A coil spring has to push on two cam plates at once, and this part passes its force to them. The plates' inner faces stand 26.3 mm apart, each plate is 6.35 mm thick with an 8 mm hole, and other plates run 0.2 mm outside them; the spring, 17 mm outside and of 2.2 mm wire, is guided by a 7.8 mm rod that crosses midway between the plates, square to the holes' axis, and slides and tilts as the cams swing. The force reaches about 206 N, and 6,000 are needed a year, greased, inside an unsealed outdoor hoist.

The part has to turn in the plates while the rod slides through it, so it is a round bar with a trunnion on each end and a cross hole.

The trunnions are 7.84 mm, a running fit in the 8 mm holes, and stop 0.2 mm short of the plates' outer faces so that they can't rub on what runs outside. The shoulders sit 0.2 mm inside each plate. The plates themselves trap the part, and it needs no clips.

The body is 15.875 mm bright bar. That leaves about 3.9 mm beside the 8 mm rod hole. A flat milled 5 mm from the axis gives the spring a square seat, about 12 mm wide.

At roughly 100 N a trunnion, strength decides nothing, so it is free-cutting steel 11SMnPb30, turned and zinc plated.

The model, in OpenSCAD:

```openscad
// Crosspiece.

$fn = 96;

CAM_T = 6.35;
PLAY = 0.2;
PIN_PLAY = 0.16;
U_HALF = 6.6;
U_WALL = 6.35;
CAM_IN = U_HALF + U_WALL + PLAY;
CAM_OUT = CAM_IN + CAM_T;
TRUNNION = 8;
ROD_D = 8;
CROSS_D = 15.875;
CROSS_FLAT = 5;

// A bar with a pin turned on each end.
module shouldered(d, shoulder, pin, end) {
    half = [
        [d / 2, shoulder],
        [pin / 2, shoulder],
        [pin / 2, end - 0.5],
        [pin / 2 - 0.5, end],
        [0, end]
    ];
    rotate_extrude()
        polygon(concat(
            [for (i = [len(half) - 1 : -1 : 0]) [half[i][0], -half[i][1]]],
            half
        ));
}

module rod() {
    rotate([0, 90, 0])
        cylinder(d = ROD_D, h = CROSS_D + 1, center = true);
}

module seat() {
    translate([CROSS_FLAT + 5, 0, 0])
        cube([10, CROSS_D, 2 * CAM_IN], center = true);
}

difference() {
    shouldered(CROSS_D, CAM_IN - PLAY, TRUNNION - PIN_PLAY, CAM_OUT - PLAY);
    rod();
    seat();  // the spring's seat
}
```
